A hollow motor shaft for a robot joint: it carries the magnets and drives a strain wave gear. Measure z from its gear end.

| Neighbour | Bore, mm | z |
|---|---|---|
| Wave generator, flat in bore | 23 | 2.3 to 13 |
| Lip seal | 25 | 14 to 18 |
| Front bearing 6805, floating | 25 | 20.8 to 27.8 |
| Magnet rotor, glued | 32 | 30.3 to 56.3 |
| Rear bearing 6805, fixed | 25 | 60.8 to 67.8 |
| Brake hub, flat in bore | 24 | 70.1 to 82.3 |
| Encoder ring, set screw | 24 | 82.3 to 86.8 |

A tube 18 mm across runs through the shaft and turns at another speed. Snap rings are 1.2 mm thick. Torque peaks at 3.2 N m, at up to 3,200 rpm. The gear end is greased, the rest dry. We build 1,000 a year.

The tube fixes the bore: 19.5 mm leaves 0.75 mm all round. Under a 23 mm seat that makes a thin sleeve, so I take 42CrMo4, turned, with ground journals for bearings and seal. The seal's lip runs at up to 4.2 m/s and wants about 55 HRC under it, more than this steel has when tempered, so the shaft is nitrided to 600 HV before the journals are ground.

The diameters step down from the middle, so everything goes on from its own end. A 36 mm collar stops the magnets, and 28 mm shoulders stop the bearings.

Snap-ring grooves hold the wave generator and the rear bearing against their shoulders. The front bearing needs none: its inner ring is pressed on against its shoulder, and it floats by its outer ring, in the housing.

Wave generator and brake hub each drive through one flat, 0.5 mm deep. A standard keyway is deeper than the wall. The rear flat runs on to the shaft's end and takes the encoder ring's set screw too.

The weakest loaded place is the nose at its flat, where 1.25 mm of wall is left. Counted as a tube 22 mm outside and 19.5 inside, it bears 3,200 / 800 mm³ = 4 MPa of torsion, so the fits and the bore set the sizes, not strength.

CAD program (CadQuery, mm):

```python
"""Shoulder rotor shaft. The program's z = 0 lies at the joint's output, 49.7 mm before the shaft's gear end: take 49.7 off for z from that end."""

import cadquery as cq

SLIP = 0.04
GLUE = 0.05
BEARING_GRIP = 0.01
PRESS = 0.02
SEAM_GAP = 0.5  # between a socket's end and the face that turns over it
PLATE_PILOT = 2.5
BARREL_FLOOR, RUN_GAP = 3, 1  # between reducer and winding; between what turns and what stands
WINDING_GAP = 1.5  # between end turns and bearing plate
BRAKE_HUB = 0.5  # stands out of the brake, for the rotor's magnet ring to back it
FLAT = 0.5  # depth of the flats that drive wave generator, brake hub and magnet ring
SNAP_RING = 1.2
SNAP_GROOVE = 1.3
SNAP_LAND = 1.1
RING_HUB = 4.5

# Large
end_turn, rotor_bore, collar_d, collar_w = 4, 32, 36, 1.5
bearing_bore, bearing_w, shoulder_d, web, spring = 25, 7, 28, 1.5, 1.3
seal_w, nose_d, brake_seat_d, groove, shaft_bore = 4, 23, 24, 0.5, 19.5
plate, brake_h = 3.5, 14

# Shoulder
ring, front_wall = 13, 8
roller_w, cup_l, wave_w = 15, 41, 13
stator_l = 34

# z runs from the middle of the seam at the joint's output to its cap.
face_z = ring / 2 + SEAM_GAP
gear_z = face_z + front_wall
cup_end_z = gear_z + roller_w + cup_l
pilot_z = cup_end_z + RUN_GAP
floor_z = pilot_z + BARREL_FLOOR
stator_z = floor_z + RUN_GAP
rotor_z = stator_z + end_turn
# The front bearing and its seal take no length of their own: their boss lies half in the winding, half in the hollow back of the wave generator.
collar_z = rotor_z - collar_w
boss_top_z = collar_z - RUN_GAP
front_bearing_z = boss_top_z - bearing_w
spring_z = front_bearing_z - spring
web_z = spring_z - web
seal_z = web_z - seal_w
nose_end_z = seal_z - RUN_GAP
wave_z = nose_end_z - wave_w
hub_z = wave_z + SNAP_LAND + SNAP_RING
stack = stator_l - 2 * end_turn
plate_z = stator_z + stator_l + WINDING_GAP + PLATE_PILOT
brake_z = plate_z + plate
rear_bearing_z = brake_z - bearing_w
brake_hub_z = brake_z + SNAP_RING + SNAP_LAND
encoder_z = brake_z + brake_h + BRAKE_HUB
end = encoder_z + RING_HUB
stack_end_z = rotor_z + stack

bore_r = shaft_bore / 2
nose_r = (nose_d + PRESS) / 2
journal_r = (bearing_bore + BEARING_GRIP) / 2
shoulder_r = shoulder_d / 2
collar_r = collar_d / 2
seat_r = (rotor_bore - GLUE) / 2
brake_r = (brake_seat_d - SLIP) / 2
end_chamfer, seat_chamfer = 0.3, 0.2

# (radius, z) corners
shaft_profile = [
    (bore_r, wave_z + end_chamfer),
    (bore_r + end_chamfer, wave_z),
    (nose_r - end_chamfer, wave_z),
    (nose_r, wave_z + end_chamfer),
    (nose_r, nose_end_z),
    (journal_r - seat_chamfer, nose_end_z),
    (journal_r, nose_end_z + seat_chamfer),
    (journal_r, boss_top_z),
    (shoulder_r, boss_top_z),
    (shoulder_r, collar_z),
    (collar_r, collar_z),
    (collar_r, rotor_z),
    (seat_r, rotor_z),
    (seat_r, stack_end_z - seat_chamfer),
    (seat_r - seat_chamfer, stack_end_z),
    (shoulder_r, stack_end_z),
    (shoulder_r, rear_bearing_z),
    (journal_r, rear_bearing_z),
    (journal_r, brake_hub_z - seat_chamfer),
    (journal_r - seat_chamfer, brake_hub_z),
    (brake_r, brake_hub_z),
    (brake_r, end - end_chamfer),
    (brake_r - end_chamfer, end),
    (bore_r + end_chamfer, end),
    (bore_r, end - end_chamfer),
]

# (diameter of the seat, z of the groove's front flank) for the snap rings that hold wave generator and rear bearing to their shoulders.
shaft_grooves = [(nose_d, hub_z - SNAP_RING), (bearing_bore, brake_z + SNAP_RING - SNAP_GROOVE)]

# (distance from the axis, z of the shoulder, z of the open end) of the flats for wave generator and brake hub.
shaft_flats = [(nose_d / 2 - FLAT, nose_end_z, wave_z), (brake_seat_d / 2 - FLAT, brake_hub_z, end)]

shaft = cq.Workplane("XZ").polyline(shaft_profile).close().revolve(360, (0, 0, 0), (0, 1, 0))

for d, z in shaft_grooves:
    shaft = shaft.cut(
        cq.Workplane("XY", origin=(0, 0, z)).circle((d + 1) / 2).circle(d / 2 - groove).extrude(SNAP_GROOVE)
    )

for x, shoulder, open_end in shaft_flats:
    shaft = shaft.cut(
        cq.Workplane("XY", origin=(x + 1, 0, (shoulder + open_end) / 2)).box(2, 10, abs(open_end - shoulder))
    )

result = shaft
```
